Behind each of a robot's three steered wheels, a foot on the chassis plate closes the space round two posts and keeps a hanging motor from being knocked aside. The datum is the steering axis at the plate's top face, with x toward the motors. The fork needs a clear radius of 20.5 mm. The posts are 7 mm across, at (22.5, ±11.2). The steering motor, 13 mm across, hangs at (50.7, 0) and ends 22.6 mm above the plate; it moves ±0.8 along x when its belt is tensioned, and its lead leaves on the side toward the fork. A second motor, 16 mm across, hangs at (28.5, 0), ends 28.4 mm up, and its lead leaves downward. The 3 mm plate has M2.5 threads at (47, ±9.8). The foot sees only knocks, indoors; three are needed a year.

This is a light guard with an awkward shape, so it is printed in ABS, standing on its flat sole.

The front is cut to the fork's 20.5 mm radius, and the posts sit in open-sided recesses with 0.15 mm of play. The foot stays low under the second motor, about 18 mm below its end on the motor's axis, so that the lead can turn out. Behind that it rises to 26 mm and takes the steering motor's end in a pocket 3.9 mm deep. The pocket is an oblong, 0.3 mm clear of the can and 0.8 longer each way, so it never hinders belt tensioning. A 4 mm groove lets the lead out toward the fork.

The screw seats lie 13 mm up, so M2.5 x 16 screws use the plate's full 3 mm. The head rooms open upward and sideways. The sides taper from 28 mm at the sole to about 19.5 at the top.

The model, in build123d:

```python
"""Drive foot."""

from types import SimpleNamespace as Sizes
from build123d import *

CLEAR = {1.6: 1.8, 2: 2.2, 2.2: 2.5, 2.5: 2.7, 2.9: 3.2, 3: 3.4, 4: 4.5}
PRINT_PLAY = 0.3
PLATE_Z, PLATE_T = 17, 3
DECK = PLATE_Z + PLATE_T
FORK_ROOM = 20.5  # radius that a fork needs to steer
POST_X, POST_Y, POST_D = 22.5, 11.2, 7
STEER_HEAD_L = 28
STEER_CAN_D = 13
STEER_CAN_L = 18
STEER_BELT = Sizes(teeth=58, big=30, small=18, apart=50.68, z=91.6, screw=(-6, 9.8))  # screw: where its motor's slide is clamped
SLIDE_TRAVEL = 0.8
MOTOR_REACH = 3  # from a gearhead's face to its pulley
FOOT_SIDE = [(14, 0), (64, 0), (64, 12), (60, 26), (43, 26), (34, 12), (14, 7)]  # x, height
FOOT_W, FOOT_TOP_W, FOOT_SCREW, FOOT_SEAT = 28, 19, (47, 9.8), 13
CUT = Mode.SUBTRACT
STAND = (Align.CENTER, Align.CENTER, Align.MIN)
X, Y, Z = Vector(1, 0, 0), Vector(0, 1, 0), Vector(0, 0, 1)


def block(x0, x1, y0, y1, z0, z1, mode=Mode.ADD):
    with Locations(((x0 + x1) / 2, (y0 + y1) / 2, (z0 + z1) / 2)):
        Box(abs(x1 - x0), abs(y1 - y0), abs(z1 - z0), mode=mode)


def aim(at, way, across=None):
    """The place at a point whose z axis points that way."""
    return Plane(at, x_dir=across, z_dir=way).location


def rod(d, at, way, length, mode=Mode.ADD):
    with Locations(aim(at, way)):
        Cylinder(d / 2, length, align=STAND, mode=mode)


def hole(d, at, way, depth):
    rod(d, at, way, depth, CUT)


def outline(points, plane=Plane.XY):
    """A face through corners (u, v) or (u, v, radius)."""
    with BuildSketch(plane) as face:
        Polygon(*[p[:2] for p in points], align=None)
        for p in points:
            if len(p) > 2 and p[2]:
                fillet(face.vertices().sort_by_distance((p[0], p[1], 0))[0], p[2])
    return face.sketch


def prism(points, plane, start, end, mode=Mode.ADD):
    extrude(outline(points, plane.offset(start)), end - start, dir=plane.z_dir, mode=mode)


def oblong(d, travel, points, z0, z1):
    """Slots in which a part of that diameter moves so far each way along x."""
    with BuildSketch(Plane.XY.offset(z0)) as slots:
        with Locations(*points):
            SlotCenterToCenter(2 * travel, d)
    extrude(slots.sketch, z1 - z0, mode=CUT)


def both_sides(half):
    return half + [(p[0], -p[1], *p[2:]) for p in reversed(half)]


SIDE_VIEW = Plane((0, 0, 0), X, -Y)  # draws x and z; offsets run toward -y
END_VIEW = Plane.YZ

high = max(z for _, z in FOOT_SIDE)
with BuildPart() as foot:
    prism([(x, z, 4 * (z > FOOT_SIDE[-1][1])) for x, z in FOOT_SIDE], SIDE_VIEW, -FOOT_W / 2, FOOT_W / 2)
    prism([(-FOOT_W / 2, 0), (FOOT_W / 2, 0), (FOOT_W / 2, 10, 15), (FOOT_TOP_W / 2, high + 1), (-FOOT_TOP_W / 2, high + 1), (-FOOT_W / 2, 10, 15)], END_VIEW, 0, 70, Mode.INTERSECT)
    prism(both_sides([(0, FOOT_W / 2 + 0.1), (FOOT_SIDE[1][0] + 0.1, FOOT_W / 2 + 0.1, FOOT_W / 2)]), Plane.XY, 0, high, Mode.INTERSECT)
    Hole(FORK_ROOM)
    for side in (-1, 1):
        hole(POST_D + PRINT_PLAY, (POST_X, side * POST_Y, 0), Z, high)
        block(0, POST_X, side * POST_Y - POST_D / 2, side * POST_Y + POST_D / 2, 0, high, CUT)
        block(0, POST_X + 2, side * POST_Y, side * FOOT_W, 0, high, CUT)
        hole(CLEAR[2.5], (FOOT_SCREW[0], side * FOOT_SCREW[1], 0), Z, FOOT_SEAT)
        hole(5, (FOOT_SCREW[0], side * FOOT_SCREW[1], FOOT_SEAT), Z, high)
        block(FOOT_SCREW[0] - 2.5, FOOT_SCREW[0] + 2.5, side * FOOT_SCREW[1], side * FOOT_W, FOOT_SEAT, high, CUT)
    oblong(STEER_CAN_D + 2 * PRINT_PLAY, SLIDE_TRAVEL, [(STEER_BELT.apart, 0)], STEER_BELT.z - MOTOR_REACH - STEER_HEAD_L - STEER_CAN_L - DECK - 0.5, high)
    block(STEER_BELT.apart - 14, STEER_BELT.apart, -2, 2, high - 6, high, CUT)  # the steering motor's lead

result = foot.part
```
